Background: each slot of a 220 V motor needs insulation between the enamelled wire and the stamped iron.

- Slot, measured from the motor's axis: 11.4 wide at 42.5 and 21.0 wide at its flat floor at 60.5. Corner radii are 0.5 and 1.
- Its mouth towards the rotor is 3 wide, and a winding needle must pass there.
- The stack is 90 long; 3 mm of creepage is needed at each end.
- After winding, a wedge 10.6 wide closes the mouth from inside. No bare iron may show between it and the liner.
- As little of the slot as possible should be lost to the wire.
- It slides in from the end, before winding, and is varnished later.
- 72,000 a year.

Film takes the least room from the copper, so the liner is a polyester laminate 0.25 thick. It is cut flat on a steel-rule die and folded hot to the slot's shape; neither step needs costly tooling.

It is 96 long, which puts 3 mm beyond the iron at both ends. The fold follows floor and sides with 0.03 of play, so it slides in and then lies against the iron.

The edges are the delicate part. If they stopped at the sides, wire could touch the tooth tips. They are therefore folded in along the tips, and end 1.6 from the slot's middle, just clear of the needle's mouth. The wedge later lies on these lips and overlaps each by 3.7, which closes the insulation all round.

CAD program (CadQuery, mm):

```python
"""Slot liner. It lines the whole slot. Its lips are folded in along the tooth tips, and lap the wedge by 3.7."""

from math import cos, radians, sin
import cadquery as cq

TEETH, SHEETS, SHEET_T = 12, 180, 0.5
STACK = SHEETS * SHEET_T
TOOTH_W, SLOT_TOP, SLOT_FLOOR, SLOT_MOUTH, SLOT_R = 11, 42.5, 60.5, 3, 1
HALF_PITCH = 180 / TEETH
LINER_T, LINER_PLAY, LINER_OVER = 0.25, 0.03, 3  # 3 of creepage from wire to iron at the stack's ends


def flank(along, off=0.0):
    """Half a slot's width at this distance from the axis, kept off the tooth by off."""
    return (along * sin(radians(HALF_PITCH)) - TOOTH_W / 2 - off) / cos(radians(HALF_PITCH))


LINER_L = STACK + 2 * LINER_OVER
LINER_LIP = SLOT_MOUTH / 2 + 0.1  # where each lip ends, from the slot's middle


def liner_block(off):
    """A solid block that fills the slot, kept off its walls by off."""
    top, floor, back = SLOT_TOP + off, SLOT_FLOOR - off, off - LINER_PLAY
    side = [(floor, flank(floor, off)), (top, flank(top, off))]
    return (
        cq.Workplane("XY")
        .polyline([(u, -v) for u, v in side[::-1]] + side)
        .close()
        .extrude(LINER_L)
        .edges("|Z").edges(">X").fillet(SLOT_R - back)
        .edges("|Z").edges("<X").fillet(SLOT_R / 2 - back)
    )


# The gap between the lips
mouth = cq.Workplane("XY").center(SLOT_TOP, 0).rect(4 * LINER_T, 2 * LINER_LIP).extrude(LINER_L)

# It is a class F laminate of polyester film and fleece
liner = liner_block(LINER_PLAY).cut(liner_block(LINER_PLAY + LINER_T)).cut(mouth)

result = liner
```
